Design the upper half of a collar, used at two stations 48 mm apart, that clamps an underwater vehicle's electronics tube in silty fresh water and carries its neighbours; 200 a year. From the tube's axis, across and up, in mm: the tube has a locating groove 68.6 across and 10.4 wide; thruster cans with 38.6 grooves of the same width lie at ±93, 0, each with 3 mm rods 23.5 to either side; 63 mm floats lie at ±64.5, 60, held by M4 screws through ±44.5, 25.4; M4 bolts at ±62, turned by an open spanner under the floats, clamp the lower half; a tether drum, 51 across inside, rests at height 36.5, and between its sides a flat plate at height 48 with M4 screws at ±15; the can straps' M3 screws enter the outer ends at height 27. A knock lifts one can's seat with 122 N, and a snatched tether pulls 180 N on each plate screw.

The grooves are 10.4 mm wide, so 10 mm sheet drops in and locates tube and cans lengthwise. I rout it from HDPE, which doesn't corrode and weighs nothing in water. One outline gives the tube's half seat, a quarter seat at each end for the cans with slots for their rods, and two float cradles of 31.6 mm radius.

The bolts need spanner room, so an 18 mm wide notch comes down to height 20 over each. That section bears 122 × 31 / (5.5 × 20² / 6) = 10 MPa. The 11.5 mm neck between the notch's corner and the can's seat is the weakest: 122 × 18.4 / (10 × 11.5² / 6) = 10 MPa in bending and 1 MPa in tension, 11 MPa in all, under half of yield. A 45 mm wide crown carries the plate, and the shoulders beside it carry the drum.

Threads cut in HDPE would creep, so screws go into steel cross dowels: 8 mm ones 9 mm below the crown, 6 mm ones 10 mm in from the ends. At 180 N the larger bear with 180 / (8 × 5.5) = 4 MPa. The crown's inner corners have the radius of a 5 mm cutter.

The part in CadQuery (millimetres):

```python
"""Upper saddle. Upper half of the collar; it also cradles the floats. The tether drum lies on its shoulders, and the flat plate on its crown.
Drawn flat about the tube's axis: x across, y up (here named AFT). Heights named _Z count from 125 mm below that axis, but GIRTH_SCREW_Z from the axis itself."""

from math import cos, radians, sin
import cadquery as cq

BOND = 0.1  # added to the float cradles' radius
CLEAR = {2: 2.2, 2.5: 2.9, 3: 3.4, 3.5: 3.9, 4: 4.5}  # clearance holes
FLOAT_D = 63
FLOAT_R = FLOAT_D / 2
FLOAT_X = 64.5
FLOAT_Z = 185
PAD_SCREW_R = 40
PAD_ANGLE = 30
SADDLE_T = 10
SEAT_DEPTH = 0.7
JAW_H = 32  # above and below the stern cans' axes
GIRTH_SCREW_Z = 27
GIRTH_DOWEL, ANCHOR_DOWEL = (3, 6, 10), (4, 8, 9)  # cross dowels in the saddles: thread, diameter and distance from the edge
GIRTH_HOLE_DEPTH = 15
CLAMP_X, CLAMP_SEAT, CLAMP_NOTCH = 62, 20, 18  # an open spanner reaches the bolts under the floats
ROUTER_R = 2.5
BLOCK_Z = 178
ANCHOR_T = 5
ANCHOR_SCREW_X = 15
SADDLE_TOP, SADDLE_CROWN = BLOCK_Z - ANCHOR_T, 45
DRUM_Z = 166.5
DRUM_H = 10
STERN_X = 93
HULL_Z = 125
CAN_D = 40
ROD_X = 23.5
HULL_D = 70
PAD_X, PAD_Z = FLOAT_X - PAD_SCREW_R * sin(radians(PAD_ANGLE)), FLOAT_Z - PAD_SCREW_R * cos(radians(PAD_ANGLE))

CAN_SEAT_R = CAN_D / 2 - SEAT_DEPTH

top, shoulder, crown = SADDLE_TOP - HULL_Z, DRUM_Z - DRUM_H / 2 - HULL_Z, SADDLE_CROWN / 2


def bore(x, y, r):
    """A round cutter across the saddle's thickness."""
    return cq.Workplane("XY", origin=(x, y, 0)).circle(r).extrude(SADDLE_T, both=True)


rod_slot = (
    cq.Workplane("XY", origin=(STERN_X, 0, 0))
    .slot2D(2 * ROD_X + 2 * ROUTER_R, 2 * ROUTER_R)
    .extrude(SADDLE_T, both=True)
)
clamp_notch = (
    cq.Workplane("XY")
    .box(CLAMP_NOTCH, top, 2 * SADDLE_T, centered=(True, False, True))
    .edges("|Z")
    .fillet(ROUTER_R)
    .translate((CLAMP_X, CLAMP_SEAT, 0))
)
upright_screws = (
    cq.Workplane("XZ")
    .pushPoints([(CLAMP_X, 0), (ANCHOR_SCREW_X, 0)])
    .circle(CLEAR[4] / 2)
    .extrude(-top)
)
jaw_screw = (
    cq.Workplane("YZ", origin=(STERN_X, GIRTH_SCREW_Z, 0))
    .circle(CLEAR[3] / 2)
    .extrude(-GIRTH_HOLE_DEPTH)
)

# one side, then its mirror image
saddle = (
    cq.Workplane("XY")
    .polyline([(0, 0), (STERN_X, 0), (STERN_X, JAW_H), (FLOAT_X, JAW_H), (FLOAT_X, shoulder), (crown, shoulder), (crown, top), (0, top)])
    .close()
    .extrude(SADDLE_T / 2, both=True)
    .edges("|Z")
    .edges(cq.selectors.NearestToPointSelector((crown, shoulder, 0)))
    .fillet(ROUTER_R)
    .cut(bore(STERN_X, 0, CAN_SEAT_R))
    .cut(rod_slot)
    .cut(bore(FLOAT_X, FLOAT_Z - HULL_Z, FLOAT_R + BOND))
    .cut(clamp_notch)
    .cut(bore(PAD_X, PAD_Z - HULL_Z, CLEAR[4] / 2))
    .cut(upright_screws)
    .cut(bore(ANCHOR_SCREW_X, top - ANCHOR_DOWEL[2], ANCHOR_DOWEL[1] / 2))
    .cut(bore(STERN_X - GIRTH_DOWEL[2], GIRTH_SCREW_Z, GIRTH_DOWEL[1] / 2))
    .cut(jaw_screw)
    .mirror("YZ", union=True)
    .cut(bore(0, 0, HULL_D / 2 - SEAT_DEPTH))
)

result = saddle
```
